A servo saver lets a radio-controlled crawler's clutch arm give way when it is knocked. Design the hub that joins it to the servo's output. Heights are from the hub's underside.

Below, the output gear offers a 20-tooth spline, 4.8 mm over the tips and 4.3 mm at the roots, up to height 2.5. The servo's bearing ring, 6.5 mm outside and 5.06 mm inside, ends 0.05 mm below the hub; cover that opening against dust and take downward pushes on the ring.

Above, the spring ring needs a 6.9 mm seat from 1.0 to 3.3. The loose arm turns on a 4.6 mm journal from 3.3 to 5.7. The spring's ends close on a lug 2.4 mm wide, 1.8 mm high from height 1.0, reaching 5.5 mm out. A 2 mm screw passes down the middle into the gear. Stall torque is 0.18 N m. We build 200,000 a year.

The spring and arm rub on this part, so I mould it in acetal, which slides well without grease. The saver and spline fix most of the outside and the bore.

What remains is the flange. At 11.5 mm across and 1 mm thick it covers the bearing's opening, carries the lug over its full reach and rests on the ring when pushed.

The spline socket is 0.04 mm undersize for a push fit and stops at 2.5 mm. It mustn't go on into the journal: the spline is 4.8 mm across and the journal only 4.6 mm, so it would break through. As it is, 0.8 mm remains below the shoulder, and the wall round the spline is about 1 mm. A cone at the mouth leads the spline in.

At stall the spline carries about 0.18 / 0.0023 = 78 N, or 4 N a tooth. The bore is 2.4 mm for the screw. The steps have 0.5° of draft, and the mould parts under the flange.

The part in build123d (millimetres):

```python
"""Hub."""

import math
from build123d import *

DRAFT = 0.5
LEAD_IN = 0.2
JOURNAL_D = 5
SPLINE_D, SPLINE_ROOT, SPLINE_TEETH, SPLINE_L, SPLINE_GRIP = 4.8, 4.3, 20, 2.5, 0.04  # micro servo spline 4.8, 20 teeth
FLANGE_D, FLANGE_T = 11.5, 1
SEAT_D, SEAT_TOP = 6.9, 3.3  # carries the saver's spring ring
NECK_D, HUB_H, HUB_BORE = 4.6, 5.7, 2.4  # carries the loose arm
LUG_W, LUG_H, LUG_REACH = 2.4, 1.8, 5.5
HUB_EDGE_R, LUG_R = 0.2, 0.4


def lean(height):
    """How far a drafted wall moves in over that height."""
    return height * math.tan(math.radians(DRAFT))


UP = (Align.CENTER, Align.CENTER, Align.MIN)


def polar(radius, angle):
    return radius * math.cos(angle), radius * math.sin(angle)


def serration(undersize, z):
    """The output spline's section."""
    step = 2 * math.pi / SPLINE_TEETH
    corners = ((SPLINE_ROOT, -0.4), (SPLINE_D, -0.1), (SPLINE_D, 0.1), (SPLINE_ROOT, 0.4))
    with BuildSketch(Plane.XY.offset(z)) as section:
        Polygon(*[polar((d - undersize) / 2, (tooth + part) * step) for tooth in range(SPLINE_TEETH) for d, part in corners], align=None)
    return section.sketch


def rim(part, z, radius, x=0, y=0):
    """The circular edge of that radius about an upright axis."""
    return [e for e in part.edges().filter_by(GeomType.CIRCLE) if (e.arc_center - Vector(x, y, z)).length < 0.01 and abs(e.radius - radius) < 0.015]


with BuildPart() as lug:
    with BuildSketch(Plane.XY.offset(FLANGE_T)):
        Rectangle(LUG_REACH, LUG_W, align=(Align.MIN, Align.CENTER))
    extrude(amount=LUG_H, taper=DRAFT)
    fillet(lug.edges() - lug.edges().group_by(Axis.Z)[0], LUG_R)
with BuildPart() as hub:
    with BuildSketch(Plane.XZ) as half:
        Polygon((0, 0), (FLANGE_D / 2, 0), (FLANGE_D / 2 - lean(FLANGE_T), FLANGE_T), (SEAT_D / 2, FLANGE_T),
                (SEAT_D / 2 - lean(SEAT_TOP - FLANGE_T), SEAT_TOP), (NECK_D / 2, SEAT_TOP),
                (NECK_D / 2 - lean(HUB_H - SEAT_TOP), HUB_H), (0, HUB_H), align=None)
        fillet([v for v in half.vertices() if v.X > 0 and v.Y > 0], HUB_EDGE_R)
    revolve(axis=Axis.Z)
    add(lug.part)
    Cylinder(HUB_BORE / 2, HUB_H, align=UP, mode=Mode.SUBTRACT)
    chamfer(rim(hub, HUB_H, HUB_BORE / 2), LEAD_IN)
    extrude(serration(SPLINE_GRIP, 0), SPLINE_L, mode=Mode.SUBTRACT)
    Cone(JOURNAL_D / 2, JOURNAL_D / 2 - 2 * LEAD_IN, 2 * LEAD_IN, align=UP, mode=Mode.SUBTRACT)

result = hub.part
```
